The frame of a portable cable reel has two side plates, 5 mm thick, with their inner faces 288 mm apart. Four equal bars tie them together at the top, rear and bottom. We build 300 reels a year, so 1,200 bars.

Measured from the bar's middle:
- Each plate is held at ±144 by one M6 countersunk screw on the bar's axis, which reaches 11 mm into the bar.
- Two of the bars also carry a tablet's tray, by M4 screws at ±80 on the upper side. Tray fixings must be movable along the bar. The tablet weighs 0.7 kg.

The bars set the plates' distance and keep them square, so the bearings between the plates stay in line. Outdoor use, splashed with water.

Stock 30 x 30 aluminium profile with an 8 mm slot in each side does every job here. The tray's screws hold in sliding nuts, without drilling, and the same bar fits all four places, whichever way up it is mounted.

Each bar is sawn to 288 mm. Its length sets the distance between the plates, so the saw's stop must be kept accurate and the ends square.

The profile's centre hole is 5 mm, the right size for an M6 thread, so the ends are only tapped. The thread is 13 mm deep, 2 mm more than the screw reaches.

One screw an end can't stop a bar turning, but the broad square ends bear flat on the plates, and four bars together keep the frame square. The tablet's weight is negligible.

The model, in CadQuery:

```python
"""Cross bar."""

import cadquery as cq

SIDE_IN = 144
BAR = 30
BAR_PORT = 5


def bar_section():
    """30 x 30 with four slots of 8."""
    slot = [(BAR / 2, -4.1), (12.8, -4.1), (12.8, -8), (10.6, -8), (6, -3.4), (6, 3.4), (10.6, 8), (12.8, 8), (12.8, 4.1), (BAR / 2, 4.1), (BAR / 2, 14), (14, BAR / 2)]
    points = []
    for _ in range(4):
        points += slot
        slot = [(-y, x) for x, y in slot]
    return points


def make_cross_bar():
    return (
        cq.Workplane("XY", origin=(0, 0, -SIDE_IN))
        .polyline(bar_section())
        .close()
        .circle(BAR_PORT / 2)
        .extrude(2 * SIDE_IN)
        .faces(">Z")
        .workplane(origin=(0, 0, SIDE_IN))
        .hole(6, 13)
        .faces("<Z")
        .workplane(origin=(0, 0, -SIDE_IN))
        .hole(6, 13)
    )


result = make_cross_bar()
```
